We need the left wall of a sheet-metal housing that rides on a cutting head and holds its small electronics. Measure from the front wall's outer face and from the shelf that the housing stands on. The shelf runs 121 mm back; behind it the housing's floor is 42 mm higher and continues to the rear wall's outer face at 313 mm. The lid lies at 195 mm. Front, floor and rear are 2 mm sheets with 4 mm outside bend radii, welded to this wall's inner face.

A cable chain, 90 mm wide and 30 mm high, enters level through the wall, with its middle 253 mm back and 147 mm up. Its links have about a degree of play, and it is fastened elsewhere. Fitters reach in past the edges. 200 a year.

The wall carries no load beyond its own corner of the box, so a flat laser-cut blank of 2 mm DC01 is enough; the same thickness as its neighbours makes the welds easy. The outline steps up by 42 mm behind the shelf. The rear and upper corners have 4 mm radii to follow the bent sheets.

The chain's window is 102 x 50 mm with 3 mm corners. That leaves 6 mm at each side of the chain, and 10 mm above and below, where the links' play lets it sag. A strip 9 mm wide remains between window and rear edge, which keeps the outline closed for welding.

All cut edges are broken by 0.3 mm for hands and leads, and the housing is powder coated after welding.

CAD program (FreeCAD, mm):

```python
"""Housing chain side. The front wall's outer face is at y = 12 and the shelf at z = 218; x = 0 is the middle of the sheet."""

import FreeCAD as App
import Part
from FreeCAD import Vector

SHEET = 2
EDGE_BREAK = 0.3  # on the cut edges that a hand meets
BEAM_TOP = 788
BED_T = 9.8
GROUT_T = 2.2
RAIL_Z = BEAM_TOP + GROUT_T + BED_T
GUIDE_20 = dict(top=30)
SPACER_T = 14
GANTRY_Y, HEAD_X = -975, -65
FOOT_Z = RAIL_Z + GUIDE_20["top"] + SPACER_T
FOOT_T = 20
COLUMN_H = 94
BEAM_H = 160
BEAM_SET = 51
SEAT_RISE = 1
BEAM_Y, BEAM_Z = GANTRY_Y + BEAM_SET, FOOT_Z + FOOT_T + COLUMN_H
PLATE_T = 12
PLATE_DROP = 8
HEAD_Y, HEAD_Z = BEAM_Y - GUIDE_20["top"] - SPACER_T - PLATE_T, BEAM_Z - PLATE_DROP
SHELF_Z = 218
SHELF_L = 133
HOUSING_L = 325
HOUSING_FLOOR = 260
HOUSING_TOP = 413
LINK = 50
LINK_W = 90
LINK_H = 30
LINK_SEAT = 15.5
LINK_FIX = 28
Y_CHAIN = dict(lower=10, bend=(36, 36, 36, 36, 18, 9, 5, 4), links=26)
Y_CHAIN_AT = (-155, -715)


def prism(points):
    """An extruded outline; a third number rounds that corner."""
    corners = [Vector(-SHEET / 2, p[0], p[1]) for p in points]
    solid = Part.Face(Part.makePolygon(corners + corners[:1])).extrude(Vector(SHEET, 0, 0))
    for y, z, radius in [p for p in points if len(p) == 3]:
        middle = Vector(0, y, z)
        solid = solid.makeFillet(radius, [e for e in solid.Edges if e.CenterOfMass.distanceToPoint(middle) < 0.001])
    return solid


def pad(size, radius, centre):
    w, h = size[0] / 2, size[1] / 2
    y, z = centre
    return prism([(y - w, z - h, radius), (y + w, z - h, radius), (y + w, z + h, radius), (y - w, z + h, radius)])


def break_edges(sheet, thickness, size):
    """Breaks the cut edges on both faces of a sheet."""
    edges = [e for e in sheet.Edges if abs(abs(e.CenterOfMass.x) - thickness / 2) < 0.001]
    return sheet.makeChamfer(size, edges)


def chain_angles(chain):
    """The angle at each hinge."""
    angles = [0] * chain["lower"] + list(chain["bend"])
    return angles + [0] * (chain["links"] - len(angles))


def chain_pins(chain):
    """Each pin's place, from the fixed end to the moving one."""
    pins = [App.Placement()]
    for angle in chain_angles(chain):
        pins[-1] = pins[-1] * App.Placement(Vector(), App.Rotation(Vector(0, 1, 0), -angle))
        pins.append(pins[-1] * App.Placement(Vector(LINK, 0, 0), App.Rotation()))
    return pins


Y_START = App.Placement(Vector(*Y_CHAIN_AT, BEAM_Z + BEAM_H - SEAT_RISE + SHEET + LINK_SEAT), App.Rotation(Vector(0, 0, 1), 180))
Y_PINS = [Y_START * pin for pin in chain_pins(Y_CHAIN)]
Y_TOW = Y_PINS[-1].Base + Vector(LINK_FIX - HEAD_X, -HEAD_Y, -LINK_SEAT - HEAD_Z)  # the seat of the chain's moving end in the head

r = 2 * SHEET
outline = [(PLATE_T, SHELF_Z), (SHELF_L, SHELF_Z), (SHELF_L, HOUSING_FLOOR, SHEET), (HOUSING_L, HOUSING_FLOOR, r), (HOUSING_L, HOUSING_TOP, r), (PLATE_T, HOUSING_TOP, r)]

side = prism(outline)
side = side.cut(pad((LINK_W + 12, LINK_H + 20), 3, (Y_TOW.y, round(Y_TOW.z + LINK_SEAT))))
side = break_edges(side, SHEET, EDGE_BREAK)

result = side
Part.show(result)
```
